This shaft centres a drone motor's rotor and passes the propeller's lift down to the bearings. Datum: underside of the lower bearing.

- Bearings: 10 mm bore, at 0 to 5 and 16.5 to 21.5 mm, with a spacer between their inner rings. The shaft must slide through both.
- Rotor cap: 10 mm bore from 21.5 to 33 mm, chamfered to 11 mm at its top face. It rests on the upper inner ring and pulls the shaft upward.
- Propeller hub: a centring recess of 13 mm, 2.3 mm deep, above 33 mm.
- Below the datum, a 3 mm retainer clamps inner rings and cap together by an M4 x 12 countersunk screw. Allow 3 kN.
- Lift 116 N; the drive torque goes from cap to hub directly.
- Spray and damp. 30,000 a year.

Everything hangs on one stack: retainer, inner rings with their spacer, and cap, clamped under a head on the shaft. The head is 12.98 mm across and 2 mm high, so it also centres the hub in its recess. On the cap it bears on about 37 mm², or 3,000 / 37 = 81 MPa.

The lower end stops 0.5 mm above the datum. If it reached the retainer, the screw would clamp the shaft and leave the rings loose. The M4 thread is 10.2 mm deep, and the screw enters 8.5 mm.

The journal is 9.99 mm and slides through both bearings. It runs 0.5 mm into the cap before the press seat of 10.03 mm begins, so the tight part never meets a bearing. A 1.1 mm relief under the head lets the grinding wheel run out and the head sit flat.

Stainless 420 is turned with stock, hardened and ground, for hard journals that resist spray.

The model, in CadQuery:

```python
"""Shaft, drawn upward from its lower end, which lies 0.5 mm above the underside of the lower bearing. The constants for heights put that underside at 30, not 0."""

import cadquery as cq

LEAD_IN = 0.3
SHAFT_D = 10
BEARING_W = 5
LOWER_BEARING_Z, UPPER_BEARING_Z = 30, 46.5
JOURNAL_D = 9.99
CAP_NOSE_Z = UPPER_BEARING_Z + BEARING_W
SHAFT_HEAD_D, SHAFT_HEAD_H = 13, 2
SHAFT_END = LOWER_BEARING_Z + 0.5  # short of the retainer, which must clamp the inner rings
CAP_TOP = 63


def turned(profile):
    """The solid of revolution of an (r, z) outline."""
    return cq.Workplane("XZ").polyline(profile).close().revolve(360, (0, 0), (0, 1))


SHAFT_L, SHAFT_THREAD, SHAFT_DRILL = CAP_TOP + SHAFT_HEAD_H - SHAFT_END, 10.2, 12


def shaft_profile():
    """(r, z) from the lower end: bearing journal, press seat for the cap, relief, and the head that centres the hub."""
    journal, seat, head, c = JOURNAL_D / 2, SHAFT_D / 2 + 0.015, SHAFT_HEAD_D / 2 - 0.01, LEAD_IN
    step, neck = CAP_NOSE_Z + 0.5 - SHAFT_END, CAP_TOP - SHAFT_END
    return [
        (journal - c, 0),
        (journal, c),
        (journal, step),
        (seat, step + 0.5),
        (seat, neck - 1.1),
        (SHAFT_D / 2 - 0.2, neck - 1.1),
        (SHAFT_D / 2 - 0.2, neck),
        (head, neck),
        (head, SHAFT_L - c),
        (head - c, SHAFT_L),
    ]


shaft = (
    turned([(0, 0), *shaft_profile(), (0, SHAFT_L)])
    .cut(cq.Workplane("XY").circle(2).extrude(SHAFT_THREAD))
    .cut(cq.Workplane("XY").circle(1.65).extrude(SHAFT_DRILL))
)

result = shaft
```
